Cover the joint between an actuator's gear housing and its guide tube. The piece clamps a steel plate to the housing, closes in the plugs and keeps out dust and spills. It bears no thrust, only knocks on the tube. Quantity: 20,000 a year.

Zero is the plate's front face; y runs from the rod's axis toward the wiring.
- Plate: 28.5 mm radius in front, with lugs of 6 mm radius round the front screws; back edge at y = 50.5; 57 mm high at the rod, 54 mm at the rear screws.
- Screws: M4 with 8 mm heads, at y = -22 and 35, 21 mm to each side.
- Gasket on the plate: rubber, 2.5 mm thick, to be squeezed by a fifth; it is cut away round the screws.
- Guide tube: 20 mm outside radius, with a chamber 25.6 mm wide reaching back to y = 37.2. Its back is open for the first 42.5 mm.
- Two cable bushings: at y = 41, 7.2 mm to each side, 4.5 mm high.
- Sockets: back at y = 40.9, from 25 to 37 mm.
- Seal: a 1.78 mm O-ring cord round the tube.

A flange with a long sleeve is one moulding in PA6-GF30, which is stiff and stands up to clamping and knocks.

Four pads, 2 mm high, bear on the plate at the screws. They set the gasket's squeeze, 2.5 to 2 mm, however hard the screws are pulled. The flange follows the plate's outline with a 2.6 mm wall and is hollow for the bushings.

The sleeve runs to 128.5 mm, well past the opening in the tube. Its wall is 2.4 mm. At the back it starts 6.5 mm wider than at its mouth, which leaves 1.6 mm behind the sockets' far end. In front it narrows by 3.1 mm over 118 mm: 1.9 mm is a flare in the first 24 mm, and the other 1.2 mm, spread over the whole length, is enough draft for one long core.

At the mouth 0.25 mm of play remains, so the sleeve steadies a knocked tube far from the plate. The last 3 mm widen to a 1.42 mm gap, where the O-ring cord is squeezed by 20%.

CAD program (CadQuery, mm):

```python
"""Tube flange.

Z runs along the rod from the plate's front face, X is the brief's y, and Y runs to the sides.
Constants ending in _X are stations along the rod, on which that face lies at 91.5.
"""

import math
import cadquery as cq

DRAFT = 1.0
PLATE_X = 90
PLATE_T = 1.5
GASKET_GAP = 2
FLANGE_X = PLATE_X + PLATE_T
FLANGE_FACE_X = 102
SLEEVE_END_X = 220
HEAD_SCREWS = [(-22, 21), (-22, -21), (35, 21), (35, -21)]  # X and Y from the rod's axis
SCREW_CLEAR = 4.5
TUBE_R = 20
CHAMBER_HALF = 12.8
CHAMBER_BACK = 37.2
FLANGE_R, FLANGE_LUG_R, FLANGE_BACK, FLANGE_WALL, PAD_R = 28.5, 6, 50.5, 2.6, 4.3
SLEEVE_WALL, SLEEVE_PLAY, SLEEVE_GROW, SLEEVE_GROW_BACK, SLEEVE_FLARE, FLARE_L = 2.4, 0.25, 1.2, 6.5, 1.9, 24
TUBE_SEAL_GAP = 1.42
TUBE_SEAL_SEAT = 3


def keyhole(z, grow=0.0, grow_back=None, flare=0.0):
    """The guide tube's outline at z, a circle with the switch chamber at its back, grown or shrunk."""
    back = CHAMBER_BACK + (grow if grow_back is None else grow_back)
    half = CHAMBER_HALF + grow
    r = TUBE_R + grow + flare
    corner, neck = 4 + grow, 8 - grow
    # The neck's fillets touch the chamber's sides at neck_x and the circle at (x, y)
    neck_x = math.sqrt((r + neck) ** 2 - (half + neck) ** 2)
    x, y = neck_x * r / (r + neck), (half + neck) * r / (r + neck)
    outline = (
        cq.Workplane("XY")
        .moveTo(back, corner - half)
        .lineTo(back, half - corner)
        .tangentArcPoint((back - corner, half), relative=False)
        .lineTo(neck_x, half)
        .tangentArcPoint((x, y), relative=False)
        .threePointArc((-r, 0), (x, -y))
        .tangentArcPoint((neck_x, -half), relative=False)
        .lineTo(back - corner, -half)
        .tangentArcPoint((back, corner - half), relative=False)
        .close()
    )
    return outline.val().moved(cq.Location(cq.Vector(0, 0, z)))


def flange_outline():
    """Tube flange and tube plate: round in front, with a box for the leads between the far lugs."""
    far_y, far_z = HEAD_SCREWS[2]
    top = far_z + FLANGE_LUG_R
    return (
        cq.Sketch()
        .circle(FLANGE_R)
        .push(HEAD_SCREWS[:2])
        .circle(FLANGE_LUG_R)
        .reset()
        .polygon([
            (0, -top), (far_y + 4, -top), (FLANGE_BACK, -top + 10), (FLANGE_BACK, top - 10),
            (far_y + 4, top), (0, top), (0, -top),
        ])
        .clean()
        .reset()
        .vertices()
        .filter(lambda v: v.X > far_y)
        .fillet(8)
        .reset()
        .vertices()
        .filter(lambda v: v.X < far_y)
        .fillet(4)
        .reset()
    )


def sleeve_section(z, wall):
    """The sleeve's outline z from the tube plate: it tapers toward its mouth, and flares out to the flange."""
    face, mouth = FLANGE_FACE_X - FLANGE_X, SLEEVE_END_X - FLANGE_X
    share = (mouth - z) / (mouth - face)
    flare = SLEEVE_FLARE * max(0, 1 - (z - face) / FLARE_L) ** 2
    return keyhole(z, SLEEVE_PLAY + wall + SLEEVE_GROW * share, SLEEVE_PLAY + wall + SLEEVE_GROW_BACK * share, flare)


def sleeve_body(wall, start):
    face, mouth = FLANGE_FACE_X - FLANGE_X, SLEEVE_END_X - FLANGE_X
    stations = (start, face + FLARE_L / 3, face + 2 * FLARE_L / 3, face + FLARE_L)
    flared = cq.Solid.makeLoft([sleeve_section(z, wall) for z in stations])
    straight = cq.Solid.makeLoft([sleeve_section(z, wall) for z in (face + FLARE_L, mouth)])
    return cq.Workplane(obj=flared).union(cq.Workplane(obj=straight))


def at_lug(v):
    """Whether a vertex lies on the round of a lug."""
    return any(abs(math.hypot(v.X - x, v.Y - y) - FLANGE_LUG_R) < 1e-4 for x, y in HEAD_SCREWS)


def flange_room():
    """What the mould's core leaves hollow in the tube flange."""
    floor = FLANGE_FACE_X - FLANGE_X - 3.4
    pocket = (
        flange_outline()
        .wires()
        .offset(-FLANGE_WALL, mode="i")
        .reset()
        .push(HEAD_SCREWS)
        .circle(FLANGE_LUG_R, mode="s")
        .reset()
        .clean()
        .reset()
        .vertices()
        .filter(at_lug)
        .fillet(1)
        .reset()
    )
    return cq.Workplane("XY").placeSketch(pocket).extrude(floor, taper=DRAFT).union(sleeve_body(0, floor))


def cones_at_screws(r1, r2, height):
    cone = cq.Solid.makeCone(r1, r2, height)
    return cq.Workplane("XY").pushPoints(HEAD_SCREWS).eachpoint(lambda loc: cone.moved(loc))


face = FLANGE_FACE_X - FLANGE_X
flange = (
    cq.Workplane("XY", origin=(0, 0, GASKET_GAP))
    .placeSketch(flange_outline())
    .extrude(face - GASKET_GAP, taper=DRAFT)
    .faces(">Z")
    .edges()
    .fillet(1)
)
# Pads that bear on the plate and set the gasket's squeeze
flange = flange.union(cones_at_screws(PAD_R - 0.1, PAD_R, GASKET_GAP))
flange = flange.union(sleeve_body(SLEEVE_WALL, face))
flange = flange.cut(flange_room())
flange = flange.cut(cones_at_screws(SCREW_CLEAR / 2 + 0.1, SCREW_CLEAR / 2, face))
# Seat for the tube seal in the sleeve's mouth
mouth = SLEEVE_END_X - FLANGE_X
seat = cq.Solid.makeLoft(
    [keyhole(z, TUBE_SEAL_GAP + grow) for z, grow in ((mouth - TUBE_SEAL_SEAT, -0.03), (mouth, 0.06))]
)
flange = flange.cut(cq.Workplane(obj=seat))

result = flange
```
